The hob slide of a gear hobbing machine runs up and down on two flat iron ways. This part keeps chips and iron dust from getting between slide and way.
- One sits at each end of the slide on each way: four a machine, 240 a year.
- The way is 60 mm wide. Measure from its sliding face and its middle line.
- The slide's end face is square to the way. It has two M4 holes, 25 mm each side of the middle line and 12 mm out from the sliding face.
- A 2 mm steel guard plate covers the part and stays 1 mm clear of the way. The M4 x 12 screws through both need 6 mm of thread.
- The slide travels 385 mm in oil, at up to 441 mm/min.
- It must touch the way all the time without scoring it.

The wiper has to rub on an iron way for years and do it no harm, so it is felt, which is soft and holds oil. It is cut by laser from flat sheet.

The thickness follows from the screws: 12 mm less 2 mm of plate and 6 mm of thread leaves 4 mm.

Its working edge stands 0.3 mm past the sliding face, so the felt is always pressed on the way. The steel plate, 1 mm clear, backs it without touching. At 68 mm the wiper reaches 4 mm past each side of the 60 mm way, so no strip is left unwiped.

The outer edge lies 22 mm from the sliding face. That leaves 7.75 mm of felt beyond the 4.5 mm holes, enough for the plate to grip. The holes lie evenly about the middle, so the same piece fits all four places.

The model, in CadQuery:

```python
"""Way wiper."""

import cadquery as cq

WAY_Y = (164, 224)
WIPER_T = 4
CLEARANCE = {4: 4.5, 5: 5.5, 6: 6.6, 8: 9, 10: 11, 12: 13.5, 16: 17.5, 20: 22}
WAY_MIDDLE = sum(WAY_Y) / 2
WIPER_BITE = 0.3


def way_wiper(edge, thickness):
    seats = [(12, y - WAY_MIDDLE) for y in (WAY_Y[0] + 5, WAY_Y[1] - 5)]
    return (
        cq.Workplane("XY")
        .center((edge + 22) / 2, 0)
        .rect(22 - edge, 2 * 34)
        .extrude(thickness)
        .edges("|Z")
        .fillet(1)
        .cut(cq.Workplane("XY").pushPoints(seats).circle(CLEARANCE[4] / 2).extrude(thickness))
    )


result = way_wiper(-WIPER_BITE, WIPER_T)
```
